The fixed foot of a six-axis arm carries the first joint and takes in all cables. 300 a year. Datum: foot underside on the J1 axis, +y to the rear.

- Table: M10 threads on a 170 mm square; 6 mm dowels at x = 94, y = −68 and at x = −94, y = 68.
- J1 reducer: seats at z = 143; spigot 100 × 16 deep, flange 145 × 10, twelve M5 on 134. Its motor, 89 across, hangs below; its cable bridge ends at z = 13.
- Stop block: foot 56 × 22 at y = 89, z = 154; M8 at x = ±19, 10 mm dowel between. It takes 8 kN sideways.
- Connector box: on y = 103, centred at z = 45, 127 × 63.5; M4 pillars on 112 × 49. A 21 mm harness enters there.
- Inside the box, on y = 103: a battery board on M3 pillars at x = −25 and −7, z = 21.5 and 68.5; an M4 earth screw at x = 50, z = 37.
- Rating plate: 78 × 50, glued to the front at z = 44.
- A 16 mm stop pin hangs to z = 170 at x = −90, y = 0, and must drop 38 mm for renewal.
- Overturning moment: 412 N m from the J2 drive at its peak; 950 N m when the arm runs onto its J2 stop, with 9.6 kN at 99 mm.
- Wiring is finished from below, then closed by a gasketed disc, 175 across, with four M4 on 165.
- Dust and splashes.

The base is a hollow body with several faces to machine, and 300 a year suits a sand casting in A356. Most walls are 5 mm. The rear wall is 10 mm, for the pillar threads, and the foot 12 mm.

The body tapers at 3.5° so that it draws from the sand. The pad on the front stands out about 6 mm from the wall below it and would lock in the sand, so the pattern must carry it as a loose piece. A 12 mm thick seat takes the reducer, with a 100 H7 bore and twelve M5 threads. The raised ring round the flange and the stop pad end at one height, z = 154, so one cut faces both. A hollow buttress carries the stop pad down into the body.

The bolts are pulled hardest when the arm points over a corner of the 170 mm square. One bolt then takes the moment over the diagonal: 412 / 0.24 = 1.7 kN at the drive's peak, and 950 / 0.24 = 4.0 kN at the J2 stop. The proof load of an M10 of class 8.8 is 33 kN. The bolts' seats are faced to 10 mm.

A scallop in the side, with its floor at z = 127, lets the pin's tip fall to 132 and leave. The opening of about 150 mm in the floor gives a hand access to the harness, and a 50 mm hole in the rear wall lets it in.

CAD program (CadQuery, mm):

```python
"""Base."""

import math
import cadquery as cq

WALL = 5
STOCK = 3
DRAFT = 1.5
GASKET = 1
LEAD_IN = 0.5  # chamfer of bores and spigots
PITCH = {3: 0.5, 4: 0.7, 5: 0.8, 6: 1, 8: 1.25}
CLEAR = {3: 3.4, 4: 4.5, 5: 5.5, 6: 6.6, 8: 9, 10: 11}

FLANGE_D, BOLT_CIRCLE, BOLT, BOLTS, SPIGOT_D = 145, 134, 5, 12, 100  # J1's reducer, cycloidal
BLOCK_Y = 89
BLOCK_Z = 154
BLOCK_SCREWS = [(-19, 0), (19, 0)]
BLOCK_DOWEL = 10
FOOT, FOOT_T, FOOT_R, FOOT_HOLES, FOOT_SEAT = 204, 12, 14, 170, 10  # four M10 on a square
FOOT_DOWELS = [(94, -68), (-94, 68)]
BASE_R, BASE_H, BASE_DRAFT, BASE_EDGE = 99.5, 146, 3.5, 7
FRONT_Y, FRONT_FLAT, FRONT_R, FRONT_BLEND = -101, 86, 19, (86, -91, -23)
BASE_HUBS = [(0, 0, BASE_R), (-FRONT_BLEND[0], *FRONT_BLEND[1:]),
             *[(way * FRONT_FLAT / 2, FRONT_Y + FRONT_R, FRONT_R) for way in (-1, 1)], FRONT_BLEND]  # round, with a flat front
FRONT_PAD, FRONT_PAD_Z, FRONT_PAD_Y = (60, 30), 103, -102
REAR_W, REAR_Y, REAR_H, REAR_WALL = 136, 103, 85, 10
J1_SEAT, J1_SEAT_T = 143, 12  # the ring that carries the J1 reducer
BASE_RING_D, BASE_PLUG = 157, (45, -72)  # a raised ring round the reducer's flange
BUTTRESS_W, BUTTRESS_Y = 66, 102.5  # under the stop block
SCALLOP, SCALLOP_Z = (-104, 0, 24), 127  # with J1 at -90 the stop pin drops out into it, and a new one goes in
FLOOR_HOLE = 150
FLOOR_STEP = 158
FLOOR_D = 175
FLOOR_RECESS = 5
FLOOR_CIRCLE = 165
BOX_Z = 45
BOX_SCREWS = (112, 49)
CABLE_HOLE = 50
CABLE_HOLE_X = 17
EARTH_SPOT = (50, -8)
BOARD_X = -27
BOARD_SCREWS = [(x, y) for x in (-20, -2) for y in (-23.5, 23.5)]  # of the battery board; the first earths the encoders' screens


def rounded(w, h, r, u=0, v=0):
    """The hubs of a rectangle with round corners."""
    return [(u + a * (w / 2 - r), v + b * (h / 2 - r), r) for a, b in ((1, 1), (-1, 1), (-1, -1), (1, -1))]


def outline(hubs, z, inset=0):
    """The lines and arcs of a band that is laid anticlockwise round hubs (u, v, radius); a negative radius is a hollow."""
    path = cq.Workplane("XY", origin=(0, 0, z))
    if len(hubs) == 1:
        u, v, r = hubs[0]
        return path.moveTo(u, v).circle(r - inset).val()
    hubs, runs = [(cq.Vector(u, v), r - inset) for u, v, r in hubs], []
    for (c, r), (d, s) in zip(hubs, hubs[1:] + hubs[:1]):
        turn = math.atan2((d - c).y, (d - c).x) - math.acos((r - s) / (d - c).Length)
        out = cq.Vector(math.cos(turn), math.sin(turn))
        runs.append((c + out * r, d + out * s))
    path = path.moveTo(runs[0][0].x, runs[0][0].y)
    for (_, b), (c, _) in zip(runs, runs[1:] + runs[:1]):
        path = path.lineTo(b.x, b.y).tangentArcPoint((c.x, c.y), relative=False)
    return path.close().val()


def lean(depth, draft=DRAFT):
    return abs(depth) * math.tan(math.radians(draft))


def slab(hubs, start, end, draft=DRAFT, edge=0, inset=0):
    """A drafted body from one height to another, with the far edge rounded."""
    wires = [outline(hubs, start, inset), outline(hubs, end, inset + lean(end - start, draft))]
    body = cq.Workplane(obj=cq.Solid.makeLoft(wires, True))
    if edge:
        body = body.faces(">Z" if end > start else "<Z").edges().fillet(edge)
    return body


def level(z, x=0, y=0):
    return cq.Workplane("XY", origin=(x, y, z))


def upright(y, x=0, z=0):
    return cq.Workplane("XZ", origin=(x, y, z))


def holes(places, kind, d, depth, way=1):
    """Cutters for like holes, against the workplane's normal (way 1) or along it (way -1).
    kind: drill, tap, ream, flat (spot face), mill, or bore (H7, with a lead-in)."""
    # Diameter and depth of the drill that goes first
    pilot, deep = d, depth
    if kind == "tap":
        pilot, deep = round(d - PITCH[d] + 0.01, 1), depth + 2 * PITCH[d]
    elif kind == "ream":
        pilot, deep = d - (0.2 if d < 13 else 0.5), depth + 1
    mouth = [(d / 2 + LEAD_IN, 0), (d / 2, -LEAD_IN)] if kind == "bore" else [(d / 2, 0)]
    step = [(pilot / 2, -depth), (pilot / 2, -deep)] if deep > depth else []
    point = lean(pilot / 2, 20) if kind in ("drill", "tap", "ream") else 0
    profile = [(0, 0), *mouth, (d / 2, -depth), *step, (0, -deep - point)]
    cutter = cq.Workplane("XZ").polyline(profile).close().revolve(360, (0, 0, 0), (0, 1, 0))
    if way < 0:
        cutter = cutter.rotate((0, 0, 0), (1, 0, 0), 180)
    tool = cutter.val()
    return places.eachpoint(lambda at: tool.moved(at), True)


SCALLOP_HUB = (SCALLOP[1], SCALLOP[0], SCALLOP[2]) if False else SCALLOP


def base_pad():
    pad = slab(rounded(*FRONT_PAD, 5, 0, FRONT_PAD_Z), -FRONT_PAD_Y - 10, -FRONT_PAD_Y, 8, 2)
    return pad.rotate((0, 0, 0), (1, 0, 0), 90)


def base_skin():
    return (
        slab(rounded(FOOT, FOOT, FOOT_R), -STOCK, FOOT_T, 2, 2)
        .union(slab(BASE_HUBS, 0, BASE_H, BASE_DRAFT, BASE_EDGE))
        .union(slab(rounded(REAR_W, 60, 7, 0, REAR_Y + STOCK + 1 - 30), -STOCK, REAR_H, edge=3))
        .union(slab([(0, 0, BASE_RING_D / 2)], BASE_H - 1, BLOCK_Z + STOCK))
        .union(slab(rounded(BUTTRESS_W, 50, 7, 0, BUTTRESS_Y - 25), REAR_H - 10, BLOCK_Z + STOCK))
        .union(base_pad())
        .cut(slab([SCALLOP_HUB], SCALLOP_Z, BLOCK_Z + STOCK + 1, -DRAFT))
    )


def base_room():
    # The hollow with its two openings
    ceiling = J1_SEAT - J1_SEAT_T
    return (
        slab(BASE_HUBS, FOOT_T, ceiling, BASE_DRAFT, 4, WALL + lean(FOOT_T, BASE_DRAFT))
        .union(slab(rounded(REAR_W - 2 * WALL - 2, 60, 5, 0, REAR_Y - REAR_WALL - 29), FOOT_T, REAR_H - WALL, edge=3))
        .union(slab(rounded(BUTTRESS_W - 2 * WALL, 50, 5, 0, BUTTRESS_Y - WALL - 25), REAR_H - 10, ceiling, edge=3))
        .cut(slab([SCALLOP_HUB], ceiling + 1, SCALLOP_Z - WALL, edge=3, inset=-WALL))
        .union(slab([(0, 0, FLOOR_HOLE / 2)], FOOT_T + 1, -STOCK - 20, 2))
        .union(slab([(0, 0, SPIGOT_D / 2 - STOCK)], ceiling - 1, BLOCK_Z + 20, 2))
    )


base = base_skin().cut(base_room())

# The bottom, the top and the rear are faced flat
base = base.intersect(
    cq.Workplane("XY").box(300, 300, BLOCK_Z, centered=(True, True, False)).translate((0, REAR_Y - 150, 0))
)

# Bottom
base = (
    base.cut(holes(level(0), "mill", FLOOR_D + 1, FLOOR_RECESS, -1))
    .cut(holes(level(FLOOR_RECESS), "mill", FLOOR_STEP, GASKET, -1))
    .cut(holes(level(FLOOR_RECESS).polarArray(FLOOR_CIRCLE / 2, 45, 360, 4), "tap", 4, FOOT_T - FLOOR_RECESS + 2, -1))
    .cut(holes(level(0).rarray(FOOT_HOLES, FOOT_HOLES, 2, 2), "drill", CLEAR[10], FOOT_T + 1, -1))
    .cut(holes(level(0).pushPoints(FOOT_DOWELS), "ream", 6, FOOT_T + 1, -1))
)

# Top
base = (
    base.cut(holes(level(BLOCK_Z), "mill", FLANGE_D + 2, BLOCK_Z - J1_SEAT))
    .cut(holes(level(J1_SEAT), "bore", SPIGOT_D, J1_SEAT_T + 1))
    .cut(holes(level(J1_SEAT).polarArray(BOLT_CIRCLE / 2, 180 / BOLTS, 360, BOLTS), "tap", BOLT, J1_SEAT_T + 2))
    .cut(holes(level(BLOCK_Z, 0, BLOCK_Y).pushPoints(BLOCK_SCREWS), "tap", 8, 16))
    .cut(holes(level(BLOCK_Z, 0, BLOCK_Y), "ream", BLOCK_DOWEL, BLOCK_DOWEL + 0.5))
    .cut(holes(level(BASE_H).pushPoints([BASE_PLUG]), "tap", 6, 8))
    .cut(holes(level(FOOT_T + 1).rarray(FOOT_HOLES, FOOT_HOLES, 2, 2), "flat", 20, FOOT_T + 1 - FOOT_SEAT))
)

# Rear and front
rear = upright(REAR_Y, 0, BOX_Z)
base = (
    base.cut(holes(rear.pushPoints([(CABLE_HOLE_X, 0)]), "mill", CABLE_HOLE, REAR_WALL + 4, -1))
    .cut(holes(rear.rarray(*BOX_SCREWS, 2, 2), "tap", 4, REAR_WALL + 3.5, -1))
    .cut(holes(rear.pushPoints([EARTH_SPOT]), "tap", 4, REAR_WALL + 3.5, -1))
    .cut(holes(rear.pushPoints([(BOARD_X - u, v) for u, v in BOARD_SCREWS]), "tap", 3, 7, -1))
    .cut(holes(upright(FRONT_PAD_Y, 0, FRONT_PAD_Z), "tap", 8, 16))  # plugged
)

result = base
```
